Design the fixed seat and stem guide for the throttle valve of an air tool. Datum: the closed end of its 12 mm bore, measured toward the open end, from which it is fitted.

A 3.96 mm stem passes through the closed end and slides 6.5 mm. A 4 x 1 mm O-ring on the stem must be housed at 0, to keep air in and grit out. At 17 mm a 5 x 2.5 mm O-ring on the stem closes against your part, pressed by about 34 N at 6.2 bar and 42 N at 8. When shut, a 6.8 mm collar on the stem reaches 2.5 mm inside that end.

Supply air at 6.2 bar, up to 8, comes from the open end. With the valve open it must reach a 4.6 mm passage that breaks into the side of the bore at 5 mm. Give it clearly more area than a 4 mm hole. The air is damp and slightly oily; the housing is aluminium. 20,000 a year.

The stem slides here thousands of times in damp air, so I choose C360 brass, which does not rust and turns cleanly. The outside is ground to 12.03 mm for a press fit in the bore, with a small chamfer to start it.

From the closed end come a 5.6 mm pocket, 1.4 mm deep, for the small O-ring, then a reamed 4 mm guide up to 9.5 mm. From there a 7 mm throat runs to the seat at 17 mm; it clears the stem's collar, and its flat end takes the sealing O-ring.

Air leaves the throat by a 4 mm hole drilled right across, which makes two openings, 25 mm² together. The passage lies nearer the closed end than these holes, so a groove round the outside, from 2.5 to 14 mm, joins them whichever way the bush is turned. It is 1.2 mm deep and leaves 1.3 mm of wall at the throat. Round the stem the throat passes 26 mm², twice a 4 mm hole. The groove is tightest at the passage's mouth. It ends just past the mouth, so air comes in only round half the rim and along 2.5 mm on each side: (π x 2.3 + 2 x 2.5) x 1.2 = 15 mm². That is only a sixth more than the 4 mm hole's 12.6 mm², not clearly more as asked. Before the part is made, the groove must be turned 1.5 mm deep, to 9 mm across. The mouth then gets 18 mm², more than the passage's own 16.6 mm², and 1 mm of wall is left at the throat.

The part in FreeCAD (millimetres):

```python
"""Valve bush."""

import FreeCAD as App
import Part
from FreeCAD import Vector

STEM_D = 4
BUSH_D, BUSH_X, SEAT_X, THROAT_D, PORT_D, PORT_X = 12, -18, -1, 7, 4, -6.2
WIPER_D = 5.6
WIPER_W = 1.4


def groove(r, start, end):
    """The ring that a grooving tool takes away, down to r."""
    outer = Part.makeCylinder(r + 3, end - start, Vector(0, 0, start))
    return outer.cut(Part.makeCylinder(r, end - start, Vector(0, 0, start)))


BUSH_L, BUSH_R = SEAT_X - BUSH_X, BUSH_D / 2 + 0.015
BUSH_OUTSIDE = [(BUSH_R - 0.3, 0), (BUSH_R, 0.6), (BUSH_R, BUSH_L)]
BUSH_GROOVE, GUIDE_L = (4.8, 2.5, BUSH_L - 3), 9.5

port = Part.makeCylinder(
    PORT_D / 2, 2 * BUSH_D, Vector(0, -BUSH_D, PORT_X - BUSH_X), Vector(0, 1, 0)
)

profile = [(0, 0), *BUSH_OUTSIDE, (0, BUSH_L), (0, 0)]
wire = Part.makePolygon([Vector(x, 0, z) for x, z in profile])
bush = Part.Face(wire).revolve(Vector(0, 0, 0), Vector(0, 0, 1), 360)
bush = bush.cut(groove(*BUSH_GROOVE))
bush = bush.cut(Part.makeCylinder(STEM_D / 2, BUSH_L))
bush = bush.cut(Part.makeCylinder(THROAT_D / 2, BUSH_L - GUIDE_L, Vector(0, 0, GUIDE_L)))
bush = bush.cut(Part.makeCylinder(WIPER_D / 2, WIPER_W))
bush = bush.cut(port)

result = bush
Part.show(result)
```
